Inside the sealed, dry bay of an underwater crawler, one plate carries the electronics above the hydraulic valves and must lift out through a 444 x 252 mm opening for service. It rests on four posts with M6 threads, at ±120 and ±50 mm from its centre, whose tops are 8 mm above the valves' plugs. It carries a 190 x 100 board on six M3 standoffs (three columns 90 apart, two rows 90 apart), a 110 x 74 converter that sheds about 20 W, with M4 screws 86 apart, and a 44 x 60 video unit with M4 screws 72 apart; 60 plates are made a year.

With 20 W to spread in a closed bay and only 8 mm free underneath, the plate should conduct heat and have next to nothing sticking out below. A flat 4 mm sheet of 5052 aluminium does both. It is laser-cut, then drilled and tapped, and needs no paint in the dry bay.

The size, 270 x 230 mm, passes the opening with 11 mm to spare on each long side. The board takes one half, and converter and video unit lie side by side on the other, so every screw is reached from above.

Threads are cut straight into the sheet: 4 mm gives eight turns of M3 and nearly six of M4, enough for parts this light, and saves nuts that would hang over the valves. The posts get 6.6 mm clearance holes. Corners are rounded by 10 mm, so that they don't cut leads when the plate is lifted out.

The part in build123d (millimetres):

```python
"""Electrical plate."""

from build123d import *

SIDES = (-1, 1)  # toward -y, toward +y
CLEAR = {3: 3.4, 4: 4.5, 5: 5.5, 6: 6.6, 8: 9, 10: 11, 12: 13.5}  # clearance holes
POSTS = [(x, y) for x in (-120, 120) for y in (-50, 50)]
SHELF_SIZE, SHELF_T = (270, 230), 4
BOARD_AT = (0, -52)
BOARD_HOLES = [(x, y) for x in (-90, 0, 90) for y in (-45, 45)]
MODULES = {"converter": ((-35, 67), (110, 74, 32)), "video": ((68, 65), (44, 60, 22))}


def module_bolts(name):
    (x, y), (_, width, _) = MODULES[name]
    return [(x, y + way * (width / 2 + 6)) for way in SIDES]


def board_bolts():
    return [(BOARD_AT[0] + x, BOARD_AT[1] + y) for x, y in BOARD_HOLES]


with BuildPart() as plate:
    with BuildSketch():
        RectangleRounded(*SHELF_SIZE, 10)
    extrude(amount=SHELF_T)
    with Locations(*POSTS):
        Hole(CLEAR[6] / 2)
    with Locations(*board_bolts()):
        Hole(1.5)
    with Locations(*[spot for name in MODULES for spot in module_bolts(name)]):
        Hole(2)

result = plate.part
```
